A delivery robot runs on two puncture-proof tyres, 300 x 38 mm, and each needs a part to hold it on its wheel disc.

The tyre's foot is 24 mm wide and must sit at 224 mm diameter, centred on the wheel's mid-plane. Its shoulders rest at 238 mm diameter. It is levered on over one side by hand, stretched, and must not walk off sideways. The disc is aluminium, 5 mm thick and 211.6 mm across, and lies on the same mid-plane. It has a closed outer ring carried by five spokes.

Kerb shocks reach 855 N at the tread, and the drive puts in up to 26 N m. The wheel works in rain, grit and winter salt. Twenty a year, and no budget for a mould or a casting pattern.

With no casting, the part becomes a hoop: a length of aluminium rim section, rolled while soft and then aged. Its ends are welded together when the disc is welded in. 6063 suits this, since it bends soft, gains strength afterwards, welds to the disc and stands salt.

The section is 30 mm wide. Two flanges, 3 mm thick, leave exactly 24 mm for the tyre's foot. They rise 7 mm from the 224 mm bed to 238 mm, where the tyre's shoulders rest. A higher flange would hold better, but the tyre must stretch over it, already 6% beyond its seated size.

Under the bed the metal is 6 mm thick over the middle 18 mm, to take the weld, and tapers toward the edges to save weight. The bore is 212 mm, so the disc drops in with 0.2 mm all round. At the weld the drive's pull is 26 / 0.106 = 245 N, shared by stitches at the five spokes.

CAD program (CadQuery, mm):

```python
"""Wheel rim."""

import cadquery as cq

RIM_D = 238
RIM_BED_D = 224
RIM_BORE = 212
RIM_W = 30
RIM_FLANGE = 3

RIM_HALF = [
    (RIM_BORE / 2, RIM_W / 2 - 2 * RIM_FLANGE),
    (RIM_BED_D / 2 - 1, RIM_W / 2),
    (RIM_D / 2, RIM_W / 2),
    (RIM_D / 2, RIM_W / 2 - RIM_FLANGE),
    (RIM_BED_D / 2, RIM_W / 2 - RIM_FLANGE),
]
RIM_SECTION = RIM_HALF + [(r, -z) for r, z in RIM_HALF[::-1]]

rim = cq.Workplane("XZ").polyline(RIM_SECTION).close().revolve(360, (0, 0), (0, 1))

result = rim
```
